This housing links a welding robot's lower arm to its forearm drive. Datum: the J3 axis, along y; x forward, z up.

- J3 reducer at y −59: hub 87, eight M8 and two 8 mm pins on a 62 circle.
- J3 motor at y −26: pilot 80, four M6 on a 100 circle.
- J4 axis along x at z 200: bearing 120 × 16, rear face at x 146, with a 110 ring gear behind it.
- J4 pinion upright at x 120, y 25: two 42 mm bearings between z 83 and 138, a 64 mm wheel below, and a motor plate at z 60.
- Feeder stand at z 112: four M6 at x 4 and 28, y −22 and 20.
- Stop buffers on an 82 radius, 15° and 65° above forward.

J3 peaks at 490 N m. Grease stays in and dust out. 1,500 a year.

Two gear rooms at right angles and a motor seat ask for a cored casting, and the part rides on the arm, so I choose A356, sand cast. Five cores form the J4 room, the upright pinion's room and three pockets that take metal out of the lower part.

J3's lug is 35 mm thick. The motor's pilot bore goes 21 mm into it, leaving a 12 mm web to which the reducer bolts from the other side. At 490 N m the eight M8 share 490 / 0.031 = 15.8 kN, or 2 kN each, which friction carries.

The gear box is 100 mm long and 170 mm wide round the J4 bearing. Bearing seats, joint faces and pin holes are milled from six sides, with about 3 mm of stock on the cast faces. Recesses at the mouths of three round seats hold O-rings. A cast lug backs both stop buffers in hollow ends, so the blow goes into solid metal. Paint finishes the outside.

The part in CadQuery (millimetres):

```python
"""Elbow housing."""

import math
import cadquery as cq


class Holes:
    """Like holes in a face. Points are (y, z), (x, z) or (x, y), as the face looks along X, Y or Z."""

    def __init__(self, face, level, points, d, depth, kind="drill"):
        self.face = face
        self.level = level
        self.points = points
        self.d = d
        self.depth = depth
        self.kind = kind  # or tap, port (fine thread), ream, recess (flat floor), seat (bored H7, with a lead-in), groove (for an O-ring)


class Flat:
    """A milled face or pocket: all that stands over the outline, up to a height, is cut away."""

    def __init__(self, face, level, outline, height):
        self.face = face
        self.level = level
        self.outline = outline
        self.height = height


def polar(radius, angle, about=(0, 0)):
    return about[0] + radius * math.cos(math.radians(angle)), about[1] + radius * math.sin(math.radians(angle))


def circle_of(count, d, first=0.0, about=(0, 0)):
    return [polar(d / 2, first + 360 * k / count, about) for k in range(count)]


def grid(us, vs):
    return [(u, v) for k, u in enumerate(us) for v in vs[:: -1 if k % 2 else 1]]


def oblong(u0, u1, v0, v1, r=0):
    return [(u0, v0, r), (u1, v0, r), (u1, v1, r), (u0, v1, r)]


def band(radius, width, start, end, about=(0, 0)):
    """A part of a ring, between two angles."""
    middle, reach = (start + end) / 2, 1 / math.cos(math.radians(end - start) / 2)
    outer, inner = ([(*polar(r, start, about), 0), (*polar(r * reach, middle, about), 0.8 * r), (*polar(r, end, about), 0)] for r in (radius + width / 2, radius - width / 2))
    return outer + inner[::-1]


def sealed(seat, gap=0):
    """A seat with a recess at its mouth, in which the flange that closes it, or stands a gap off, squeezes an O-ring."""
    width, depth = GLAND[0], GLAND[1] - gap
    return [
        Holes(seat.face, seat.level, seat.points, seat.d + 2 * width, depth, "recess"),
        Holes(seat.face, seat.level - depth * int(seat.face[0] + "1"), seat.points, seat.d, seat.depth - depth, seat.kind),
    ]


def mastering(face, level, at):
    """With an axis at zero, the two pins of its gauge enter such a hole on either side of it; its encoder is then set."""
    return Holes(face, level, [at], 4, 5, "ream")


def greased(port, reach):
    """A plug's port, and its passage into a gear room."""
    return [port, Holes(port.face, port.level, port.points, 6, reach)]


def cradles(taps):
    """The hollows in a stop lug's ends, and the tapped holes that keep a buffer in each."""
    return [Holes(taps.face, taps.level - BUFFER[1], taps.points, BUFFER[0], BUFFER[1], "recess"), taps]


PITCH = {3: 0.5, 4: 0.7, 5: 0.8, 6: 1, 8: 1.25, 10: 1.5, 12: 1.75}
TAP_DRILL = {3: 2.5, 4: 3.3, 5: 4.2, 6: 5, 8: 6.8, 10: 8.5, 12: 10.2}
CLEARANCE = {3: 3.4, 4: 4.5, 5: 5.5, 6: 6.6, 8: 9, 10: 11, 12: 13.5}
PORT_PITCH = 1
GLAND = (2, 1.2)
SHIM = 0.15  # the middle thickness; each is chosen at assembly, to set a mesh or take up end play
PRESSER_GAP = 0.15  # left open under a retainer, so that its screws clamp the narrowest bearing (0 to -0.12)
DRILL_POINT = 140
TAP_RUN_OUT = 2.5  # pitches drilled below a thread
LEAD_IN = 0.5
NIP = 0.012  # an N7 seat grips its bearing by so much
DRAFT = 1.5
STOCK = 3  # on cast faces that are machined
CENTRE = [(0, 0)]
ELBOW_RISE = 200
J3_MOTOR_PILOT, J3_MOTOR_CIRCLE = 80, 100
GEAR_MODULE, MOTOR_PINION_TEETH, J4_WHEEL_TEETH = 0.8, 22, 78
J4_SET_OFFSET = -25  # negative for a left hand
J4_SET_HEIGHT = 26  # of the pinion's axis over the ring's seat
J3_REDUCER_HUB = 87
J4_BEARING_X = 146
J4_PINION_AT = (J4_BEARING_X - J4_SET_HEIGHT, -J4_SET_OFFSET)
J4_MOTOR_AT = polar(GEAR_MODULE * (MOTOR_PINION_TEETH + J4_WHEEL_TEETH) / 2, 180, J4_PINION_AT)
J4_BEARING = (80, 120, 16)
TAPER_BEARING = (20, 42, 15)
BUFFER = (20, 30, 6, 23)  # diameter, height, screw, grip; it lies in the hollow end of a cast lug, which takes the blow
J3_STOP = (82, 22, 14)
ELBOW_REAR, ELBOW_FRONT, ELBOW_SOLE, ELBOW_TOP, SHELF_TOP = 62, 162, 60, 290, 112
LUG_Y, ELBOW_PARTING = (-61, -26), -32
J3_FACE = -59
J4_AXIS = (0, ELBOW_RISE)
GEAR_BOX_SECTION = [(-64, 40, 0), (76, 40, 0), (76, 92, 8), (62, 104, 10), (62, 138, 12), (85, 162, 12), (85, 236, 14), (36, 286, 4), (34, 300, 0), (-34, 300, 0), (-36, 286, 4), (-85, 236, 14), (-85, 162, 12), (-50, 132, 12), (-50, 102, 8), (-64, 92, 6)]
GEAR_BOX_SIDE = oblong(ELBOW_REAR - 4.8, ELBOW_FRONT + 4.8, ELBOW_SOLE - 4, ELBOW_TOP + 3, 3)
ELBOW_LUG = [(-49, -49, 18), (76, -49, 30), (122, -30, 20), (163, 64, 0), (-49, 72, 0)]
ELBOW_SHELF = oblong(-43, 70, 62, SHELF_TOP + 3.8, 8)
SHELF_Y = 50
ELBOW_POCKETS = [(oblong(-31, 20, 74, 102, 8), 38), (oblong(44, 88, 87, 108, 8), 44), (oblong(96, 150, 94, 126, 8), -8)]  # outline, floor
J4_ROOM, J4_WHEEL_ROOM = 113, 68
ELBOW_FRONT_FACE = Flat("+X", ELBOW_FRONT, oblong(-88, 88, 50, 296), 5)
ELBOW_REAR_FACE = Flat("-X", ELBOW_REAR, oblong(-98, 98, SHELF_TOP + 4, 306, 11), 5)
ELBOW_TOP_FACE = Flat("+Z", ELBOW_TOP, oblong(56, 168, -38, 38), STOCK + 1)
ELBOW_SOLE_FACE = Flat("-Z", ELBOW_SOLE, oblong(22, 178, -20, 88, 11), 5)
LUG_OUTER_FACE = Holes("-Y", LUG_Y[0] - STOCK, CENTRE, 128, STOCK, "recess")
ELBOW_BRACKET_FACE = Flat("-Y", LUG_Y[0], oblong(76, 178, 62, 128, 8), STOCK)
LUG_INNER_FACE = Flat("+Y", LUG_Y[1], oblong(-62, 49, -62, 49, 11), STOCK)
J3_MOTOR_SEAT = Holes("+Y", LUG_Y[1], CENTRE, J3_MOTOR_PILOT, 21, "seat")
J3_MOTOR_TAPS = Holes("-Y", LUG_Y[0], circle_of(4, J3_MOTOR_CIRCLE, 45), 6, 37, "tap")
J3_CARRIER_HOLES = Holes("-Y", J3_FACE, circle_of(8, 62, 22.5), CLEARANCE[8], 13)
J3_DOWEL_HOLES = Holes("-Y", J3_FACE, circle_of(2, 62, 90), 8, 13, "ream")
J3_DRAIN_PORT = Holes("-X", ELBOW_LUG[0][0], [(-37, 0)], 8, 11, "port")
J3_LUG = (15, 65)  # the ends of the stop lug
J3_BUFFER_TAPS = Holes("-Y", LUG_Y[0], [polar(J3_STOP[0], a) for a in J3_LUG], BUFFER[2], 14, "tap")
ELBOW_BRACKET_TAPS = Holes("-Y", LUG_Y[0], [(88, 76), (108, 76)], 5, 11, "tap")
J4_RETAINER_TAPS = Holes("+X", ELBOW_FRONT, circle_of(8, 138, 22.5, J4_AXIS), 5, 12, "tap")
J4_COVER_TAPS = Holes("-X", ELBOW_REAR, circle_of(6, 130, 0, J4_AXIS), 5, 11, "tap")
J4_PLATE_TAPS = Holes("-Z", ELBOW_SOLE, [(68, 64), (120, 67), (152, 60), (152, -4), (67, -5.5)], 5, 12, "tap")
J4_PLATE_DOWELS = Holes("-Z", ELBOW_SOLE, [(82, 64), (143, -5.5)], 4, 9, "ream")  # a round and a diamond pin set the motor pinion's mesh
J4_PINION_Z, J4_PINION_STACK = 83, 55
J4_PINION_SEAT = Holes("-Z", J4_PINION_Z, [J4_PINION_AT], TAPER_BEARING[1] - NIP, J4_PINION_STACK + SHIM, "seat")
J4_PINION_TAPS = Holes("-Z", J4_PINION_Z, circle_of(3, 54, 90, J4_PINION_AT), 4, 9.5, "tap")
J4_GREASE_PORT = Holes("+Y", 85, [(112, 228)], 10, 11, "port")
J4_VENT_PORT = Holes("+Z", ELBOW_TOP, [(112, 0)], 8, 11, "port")
J4_WHEEL_VENT_PORT = Holes("-Y", LUG_Y[0], [(126, 75)], 8, 11, "port")
J4_RETAINER_SEAT = Holes("+X", ELBOW_FRONT, [J4_AXIS], 126, 4, "seat")
J4_COVER_SEAT = Holes("-X", ELBOW_REAR, [J4_AXIS], 114, 4, "seat")
J3_CARRIER_GLAND = Holes("-Y", J3_FACE, CENTRE, 80, GLAND[1], "groove")
STAY_TAPS = Holes("-X", ELBOW_REAR, [(-22, 279), (22, 279)], 6, 14, "tap")
MOTOR_COVER_TAPS = Holes("+X", ELBOW_FRONT, [(-46, 67), (44, 67)], 4, 8, "tap")
MOTOR_COVER_SIDE_TAP = Holes("+Y", 76, [(84, 68)], 4, 8, "tap")
ELBOW_SEAM = Flat("+X", ELBOW_FRONT - 1, oblong(-58, 70, 104, 107.5, 1.7), 1)
EQUIPMENT_TAPS = [Holes("+Y", 76, [(70, 83)], 5, 9.5, "tap"), Holes("+Y", 85, [(74, 185)], 5, 9.5, "tap")]  # closed by screws
SHELF_FACE = Flat("+Z", SHELF_TOP, oblong(-56, 38, -76, 62, 11), STOCK + 1)
STAND_TAPS = Holes("+Z", SHELF_TOP, grid((4, 28), (-22, 20)), 6, 14, "tap")
REAR_CLIP_FACE = Holes("-X", -44, [(18, 88)], 38, 4, "recess")
REAR_CLIP_TAP = Holes("-X", -40, [(26, 88)], 5, 11, "tap")
SHELF_CLIP_TAP = Holes("+Z", SHELF_TOP, [(-28, -36)], 5, 7, "tap")
ELBOW_CUTS = [
    ELBOW_FRONT_FACE, *sealed(J4_RETAINER_SEAT, PRESSER_GAP), Holes("+X", ELBOW_FRONT - 4, [J4_AXIS], J4_BEARING[1], J4_BEARING[2] - 4, "seat"), Holes("+X", J4_BEARING_X, [J4_AXIS], J4_ROOM, 26, "recess"), J4_RETAINER_TAPS, MOTOR_COVER_TAPS, ELBOW_SEAM,
    ELBOW_REAR_FACE, *sealed(J4_COVER_SEAT), Holes("-X", ELBOW_REAR + 4, [J4_AXIS], J4_ROOM, 54, "recess"), J4_COVER_TAPS, STAY_TAPS, REAR_CLIP_FACE, REAR_CLIP_TAP,
    ELBOW_TOP_FACE, Holes("+Z", ELBOW_TOP, grid((87, 137), (-22, 22)), 6, 12, "tap"), *greased(J4_VENT_PORT, 36), SHELF_FACE, STAND_TAPS, SHELF_CLIP_TAP,
    ELBOW_SOLE_FACE, Holes("-Z", ELBOW_SOLE, [J4_PINION_AT], J4_WHEEL_ROOM, J4_PINION_Z - ELBOW_SOLE, "recess"), Holes("-Z", ELBOW_SOLE, [J4_MOTOR_AT], 24, 21, "recess"),
    J4_PINION_SEAT, Holes("-Z", J4_PINION_Z + J4_PINION_STACK, [J4_PINION_AT], 36, 3, "recess"), Holes("-Z", J4_PINION_Z + J4_PINION_STACK + 3, [J4_PINION_AT], 22, 23), J4_PLATE_TAPS, J4_PLATE_DOWELS, J4_PINION_TAPS,
    LUG_OUTER_FACE, Holes("-Y", LUG_Y[0], CENTRE, J3_REDUCER_HUB, 2, "seat"), J3_CARRIER_GLAND, J3_CARRIER_HOLES, J3_DOWEL_HOLES, J3_MOTOR_TAPS, *cradles(J3_BUFFER_TAPS),
    ELBOW_BRACKET_FACE, ELBOW_BRACKET_TAPS, *greased(J4_WHEEL_VENT_PORT, 53.5), J3_DRAIN_PORT, mastering("-Y", LUG_Y[0], (146, 75)),
    LUG_INNER_FACE, *sealed(J3_MOTOR_SEAT), Holes("+Y", LUG_Y[1] - J3_MOTOR_SEAT.depth, CENTRE, 34, 13, "recess"), *greased(J4_GREASE_PORT, 40), MOTOR_COVER_SIDE_TAP, *EQUIPMENT_TAPS,
]
WAYS = {"+X": (1, 0, 0), "-X": (-1, 0, 0), "+Y": (0, 1, 0), "-Y": (0, -1, 0), "+Z": (0, 0, 1), "-Z": (0, 0, -1)}


def across(axis, level):
    """The workplane square to an axis."""
    name, origin = {"X": ("YZ", (level, 0, 0)), "Y": ("XZ", (0, level, 0)), "Z": ("XY", (0, 0, level))}[axis[-1]]
    return cq.Workplane(name, origin=origin)


def spot(face, level, point=(0, 0)):
    """A place on a face, its z pointing out of it."""
    origin = across(face, level).plane.toWorldCoords(tuple(point)).toTuple()
    return cq.Plane(origin, WAYS["+Y" if face[1] == "X" else "+X"], WAYS[face]).location


def rounded_corners(outline):
    """Each corner (u, v, radius) as the start, middle and end of its arc."""
    for k, (u, v, *radius) in enumerate(outline):
        here, r = cq.Vector(u, v), radius[0] if radius else 0
        if not r:
            yield ((u, v),)
            continue
        a, b = ((cq.Vector(*other[:2]) - here).normalized() for other in (outline[k - 1], outline[(k + 1) % len(outline)]))
        half = a.getAngle(b) / 2
        arc = (here + a * (r / math.tan(half)), here + (a + b).normalized() * (r / math.sin(half) - r), here + b * (r / math.tan(half)))
        yield tuple((p.x, p.y) for p in arc)


def profile(outline, plane):
    """A closed polygon with rounded corners, on a workplane."""
    corners = list(rounded_corners(outline))
    end = corners[0][-1]
    sketch = plane.moveTo(*end)
    for corner in corners[1:] + corners[:1]:
        if math.dist(end, corner[0]) > 1e-6:
            sketch = sketch.lineTo(*corner[0])
        if len(corner) == 3:
            sketch = sketch.threePointArc(corner[1], corner[2])
        end = corner[-1]
    return sketch.close()


def inset(outline, by):
    """An anticlockwise outline, moved inward."""
    moved = []
    for k, (u, v, r) in enumerate(outline):
        here = cq.Vector(u, v)
        a, b = (here - cq.Vector(*outline[k - 1][:2])).normalized(), (cq.Vector(*outline[(k + 1) % len(outline)][:2]) - here).normalized()
        point = here + cq.Vector(-a.y - b.y, a.x + b.x) * (by / (1 + a.dot(b)))
        moved.append((point.x, point.y, max(r - math.copysign(1, a.cross(b).z) * by, 0)))
    return moved


def prism(outline, axis, start, end):
    """Extrudes an outline along an axis."""
    return profile(outline, across(axis, start)).extrude(start - end if axis == "Y" else end - start)


def drafted(outline, start, parting, end):
    """A prism along Y, with draft to both sides of a parting."""
    section = profile(outline, across("Y", parting)).val()
    halves = []
    for level in (start, end):
        narrowing = abs(level - parting) * math.tan(math.radians(DRAFT))
        far = section.offset2D(-narrowing, "intersection")[0].moved(cq.Location((0, level - parting, 0)))
        halves.append(cq.Workplane(obj=cq.Solid.makeLoft([section, far])))
    return halves[0].union(halves[1])


def spin(section):
    """Revolves (diameter, z) points about z."""
    return profile([(d / 2, z) for d, z in section], cq.Workplane("XZ")).revolve(360, (0, 0), (0, 1))


def thread_of(holes):
    """Pitch and tap drill."""
    return (PORT_PITCH, holes.d - PORT_PITCH) if holes.kind == "port" else (PITCH[holes.d], TAP_DRILL[holes.d])


def ream_drill(d):
    return d - (0.2 if d < 13 else 0.25)


def hole_section(holes):
    """(diameter, z) round one hole, below its face."""
    d, depth = holes.d, holes.depth
    point = math.tan(math.radians(90 - DRILL_POINT / 2)) / 2
    if holes.kind == "groove":
        return [(d - 2 * GLAND[0], 0), (d, 0), (d, -depth), (d - 2 * GLAND[0], -depth)]
    if holes.kind in ("tap", "port"):
        pitch, core = thread_of(holes)
        floor = depth + TAP_RUN_OUT * pitch
        return [(0, 0), (d, 0), (d, -depth), (core, -depth), (core, -floor), (0, -floor - core * point)]
    if holes.kind == "ream":
        core = ream_drill(d)
        return [(0, 0), (d, 0), (d, -depth), (core, -depth), (core, -depth - 1), (0, -depth - 1 - core * point)]
    if holes.kind == "seat":
        return [(0, 0), (d + 2 * LEAD_IN, 0), (d, -LEAD_IN), (d, -depth), (0, -depth)]
    return [(0, 0), (d, 0), (d, -depth), (0, -depth - d * point * (holes.kind == "drill"))]


def machine(piece, cuts):
    """Cuts flats and holes out of a piece."""
    for cut in cuts:
        if isinstance(cut, Flat):
            piece = piece.cut(prism(cut.outline, cut.face[1], cut.level, cut.level + cut.height * int(cut.face[0] + "1")))
        else:
            hole = spin(hole_section(cut)).val()
            piece = piece.cut(cq.Compound.makeCompound([hole.moved(spot(cut.face, cut.level, point)) for point in cut.points]))
    return piece


def stop_lug(rib, ends, level, about=(0, 0)):
    """It stands in the way of a rib on the arm, and backs a buffer at each end."""
    radius, _, width = rib
    top = band(radius, width, *ends, about)
    sections = [profile(inset(top, -1), across("Y", level)).val(), profile(top, across("Y", level - BUFFER[1])).val()]
    return cq.Workplane(obj=cq.Solid.makeLoft(sections))


def elbow_body():
    outer, inner = LUG_Y[0] - STOCK, LUG_Y[1] + STOCK
    shelf = drafted(ELBOW_SHELF, outer, ELBOW_PARTING, SHELF_Y).edges(">Y").fillet(4)
    return (
        prism(GEAR_BOX_SECTION, "X", ELBOW_REAR - 10, ELBOW_FRONT + 10)
        .intersect(drafted(GEAR_BOX_SIDE, -90, ELBOW_PARTING, 90))
        .union(drafted(ELBOW_LUG, outer, ELBOW_PARTING, inner))
        .union(stop_lug(J3_STOP, J3_LUG, LUG_Y[0]))
        .union(shelf)
    )


def elbow_room():
    room = across("X", ELBOW_REAR - 6).moveTo(*J4_AXIS).circle(J4_ROOM / 2 - STOCK).extrude(ELBOW_FRONT - ELBOW_REAR + 12)
    for d, top in ((J4_WHEEL_ROOM, J4_PINION_Z), (J4_PINION_SEAT.d, J4_PINION_Z + J4_PINION_SEAT.depth)):
        room = room.union(across("Z", ELBOW_SOLE - 6).moveTo(*J4_PINION_AT).circle(d / 2 - STOCK).extrude(top - STOCK - ELBOW_SOLE + 6))
    for outline, floor in ELBOW_POCKETS:
        room = room.union(prism(outline, "Y", LUG_Y[0] - STOCK - 1, floor).edges(">Y").fillet(5))
    return room


housing = elbow_body().cut(elbow_room())

result = machine(housing, ELBOW_CUTS)
```
